- Seat for a 24 kg battery box that is lowered in by hand on the side of a cart.
- Datum: the middle of the box's underside; x along the cart, y outward.
- Box: 338 x 184 mm, flat underside.
- Supports: a spine plate's face at y -107, and a 30 mm tube under y 64 to 94 whose top lies 3 mm below the datum.
- Two guide pins, held by M6 screws from below, at (150, 26) and (-150, -52). They take the box's side loads.
- A plug rises into the box at (152, -53). Its nose is 12 x 26 mm and floats 2 mm each way; it hangs on two M4 studs 50 mm apart in y.
- The cart's side is at y 96.
- Boxes are set down roughly, and hands come near the edges.
- 1,200 a year.

The tube's top lies 3 mm under the box, so a 3 mm sheet rests on it and meets the box directly. I choose S355, laser-cut and folded.

Four lips rise 25 mm above the seat, with 1 mm of play round the box. They stiffen the sheet, and being low they leave the box's sides free for the hands. The inner lip is only 220 mm long. Past its ends two arms stay flat and reach over to the spine plate for welding, so the tray is held on both long sides.

The plug's opening is 16 x 30 mm, which is its nose plus the 2 mm of float all round. Its studs are pressed into the sheet, and the guide pins' screws pass through 6.2 mm holes. A window of 230 x 115 mm opens the middle. Edges are broken by 0.3 mm.

The model, in CadQuery:

```python
"""Battery tray. Carries the guide pins and the floating plug; four lips stiffen it, and two arms reach over to the spine plate.

x and y count from the middle of the box; z = 0 is the sheet's underside, so the box's underside, the datum, lies at z = 3.
"""

import math
import cadquery as cq

HALF_WIDTH = 340
DECK_T = 3
SPINE_HALF = 141
EDGE_BREAK = 0.3                            # brushed on the plates that a hand meets and the tumbler can't take
COVER_PLAY = 1                              # a side, between frame and covers, for both coats and the welds' pull
SPINE_OUT = SPINE_HALF - DECK_T - COVER_PLAY
WINDOW_R = 12
BOX_Y = 244
BOX_SIZE = (338, 184, 181)
TRAY_T = 3
TRAY_LIP = 28
TRAY_PLAY = 1
PLUG_AT = (152, -53)
PLUG_PITCH = 50
PLUG_NOSE = (12, 26)
PLUG_FLOAT = 2
GUIDES = ((150, 26), (-150, -52))
GUIDE_SCREW_HOLE = 6.2
SIDES = (-1, 1)

end = BOX_SIZE[0] / 2 + TRAY_PLAY + TRAY_T
outer, inner, spine = HALF_WIDTH - BOX_Y, -BOX_SIZE[1] / 2 - TRAY_PLAY - TRAY_T, SPINE_OUT - BOX_Y
bend, inner_lip, end_lip = 2 * TRAY_T, 110, 70


def folded(plane, skin, half_length):
    """A lip folded up from the sheet, its outer skin at the given distance; the inside radius is the sheet's thickness."""
    side = math.copysign(1, skin)
    root, tangent, inside = skin - side * 12, skin - side * bend, skin - side * TRAY_T
    return (
        cq.Workplane(plane)
        .moveTo(root, 0)
        .lineTo(tangent, 0)
        .tangentArcPoint((skin, bend), relative=False)
        .lineTo(skin, TRAY_LIP)
        .lineTo(inside, TRAY_LIP)
        .lineTo(inside, bend)
        .tangentArcPoint((tangent, TRAY_T), relative=False)
        .lineTo(root, TRAY_T)
        .close()
        .extrude(half_length, both=True)
    )


def window(centre, size, radius):
    """A rounded cutter through the sheet."""
    return cq.Workplane().moveTo(*centre).rect(*size).extrude(TRAY_T).edges("|Z").fillet(radius)


def is_rim(edge):
    """Tells the outlines and windows of the two skins from fold lines, corners and round holes."""
    if edge.geomType() == "CIRCLE":
        return not edge.IsClosed()
    c = edge.Center()
    x, y, z = abs(c.x), abs(c.y), c.z
    tol = 1e-3
    corner = abs(z - TRAY_T / 2) < tol or (z > TRAY_LIP - tol and edge.Length() < TRAY_T + tol)
    fold = abs(z - bend) < tol or (
        z < TRAY_T + tol
        and ((x < tol and abs(y - (outer - bend)) < tol) or (y < tol and abs(x - (end - bend)) < tol))
    )
    return not corner and not fold


brushed = True

# the sheet, with reliefs beside the inner lip and the end lips
notch_top = inner + bend + TRAY_T
tray = (
    cq.Workplane()
    .moveTo(0, (outer - bend + spine) / 2)
    .rect(2 * (end - bend), outer - bend - spine)
    .extrude(TRAY_T)
    .cut(
        cq.Workplane()
        .moveTo(0, (spine + notch_top) / 2)
        .rect(2 * (inner_lip + TRAY_T + 1), notch_top - spine)
        .extrude(TRAY_T)
    )
    .cut(
        cq.Workplane()
        .pushPoints([(side * (end - (bend + TRAY_T) / 2), 0) for side in SIDES])
        .rect(bend + TRAY_T, 2 * (end_lip + TRAY_T + 1))
        .extrude(TRAY_T)
    )
    .cut(window((0, 2.5), (230, 115), WINDOW_R))
)

# the four lips
tray = (
    tray
    .union(folded("YZ", outer, end - bend))
    .union(folded("YZ", inner, inner_lip))
    .union(folded("XZ", end, end_lip))
    .union(folded("XZ", -end, end_lip))
)

# the floating plug, its screws and the guide pins
tray = (
    tray
    .cut(window(PLUG_AT, [size + 2 * PLUG_FLOAT for size in PLUG_NOSE], 1.5))
    .cut(cq.Workplane().pushPoints(GUIDES).circle(GUIDE_SCREW_HOLE / 2).extrude(TRAY_T))
    .cut(
        cq.Workplane()
        .pushPoints([(PLUG_AT[0], PLUG_AT[1] + side * PLUG_PITCH / 2) for side in SIDES])
        .circle(4 / 2)
        .extrude(TRAY_T)
    )
)

if brushed:
    tray = tray.edges().filter(is_rim).chamfer(EDGE_BREAK)

result = tray
```
